- The part bridges two magnetic bases and holds the upright pin on which one leg or link of a flat mechanism swings.
- Datum: the middle between the bases, on their top faces.
- Bases: at 100 mm to either side, each top 50 mm along the bridge and 58 mm across it, with an M8 thread 10 mm deep in its centre.
- Pin: 6.03 mm where it is held, put in from below, with a hexagon head 10 mm across flats. It stands at the middle in two places, 25 mm to the left in one and 25 mm to the right in another.
- Load: 120 N either way, level and across the bridge, acting on the pin 27.6 mm above the datum.
- The pin must not work loose or lean.
- The shop's tumbler takes parts up to 250 mm long.
- Dry laboratory; four a year.

One bar can serve all four places if it has three pin holes, at -25, 0 and +25 mm. Holes at 0 and +25 mm alone would do if the bar were turned end for end where needed; with the third it fits either way round. Two spare holes cost less trouble than two kinds of bar.

The pin decides the thickness. In an 8 mm bar the load acts 23.6 mm above mid-thickness, which gives 120 x 23.6 = 2,830 N·mm. Over the roughly 7 mm that really grip, the edge pressure is about 60 MPa, well under the yield of 6061-T6 at about 275 MPa. An M8 x 16 bolt then has 8 mm left for the base's 10 mm thread.

The bar is laser-cut to 236 x 36 mm, short enough for the tumbler. A laser-cut hole is too rough for a press fit, so the three pin holes are reamed to 6 mm in a jig, with a 0.3 mm lead-in at both mouths. The two bolt holes are 9 mm clearance holes.

CAD program (build123d, mm):

```python
"""Anchor bar."""

from math import atan2, degrees
from build123d import *

LEAD_IN = 0.3
CLEAR = {3: 3.4, 4: 4.5, 6: 6.6, 8: 9}
BASE_SPACING = 200
BAR_L, BAR_W, BAR_T, BAR_OFFSET = 236, 36, 8, 25
CORNER = 2
PIN_D = 6
DOWEL_SLOT = 1  # how much longer than wide a dowel's slot is; not used here, as this bar has no dowels
UP = (Align.CENTER, Align.CENTER, Align.MIN)


def heading(a, b):
    return degrees(atan2(b[1] - a[1], b[0] - a[0]))


def revolved(outline):
    """A turned body from its (radius, z) outline."""
    with BuildPart() as body:
        with BuildSketch(Plane.XZ):
            Polygon(*outline, align=None)
        revolve(axis=Axis.Z)
    return body.part


def reamed(d, length):
    """The room of a through bore from z = 0, with a lead-in at both mouths."""
    r = d / 2
    return revolved([(0, 0), (r + LEAD_IN, 0), (r, LEAD_IN), (r, length - LEAD_IN), (r + LEAD_IN, length), (0, length)])


def dowel_slot(first, second, width):
    with BuildSketch() as slot:
        with Locations(second):
            SlotCenterToCenter(DOWEL_SLOT, width, rotation=heading(first, second))
    return slot.sketch


def rounded_strip(length, width):
    with BuildSketch() as strip:
        RectangleRounded(length, width, CORNER)
    return strip.sketch


BASE_BOLTS = [(0, s * BASE_SPACING / 2) for s in (-1, 1)]
ANCHOR_BAR_HOLES = [("clear", CLEAR[8], BASE_BOLTS), ("ream", PIN_D, [(0, k * BAR_OFFSET) for k in (-1, 0, 1)])]


def anchor_bar_outline():
    return rounded_strip(BAR_W, BAR_L)


outline = anchor_bar_outline()
thickness = BAR_T
holes = ANCHOR_BAR_HOLES
edge_break = 0

with BuildPart() as part:
    extrude(outline, amount=thickness, dir=(0, 0, 1))
    if edge_break:
        chamfer(part.faces().filter_by(Axis.Z).edges(), edge_break)
    for kind, d, centres in holes:
        if kind == "dowels":
            extrude(dowel_slot(*centres, d), amount=thickness, mode=Mode.SUBTRACT)
            centres = centres[:1]
        with Locations(*centres):
            if kind in ("ream", "dowels") or (kind == "tap" and edge_break):
                add(reamed(d, thickness), mode=Mode.SUBTRACT)
            else:
                Cylinder(d / 2, thickness, align=UP, mode=Mode.SUBTRACT)

result = part.part
```
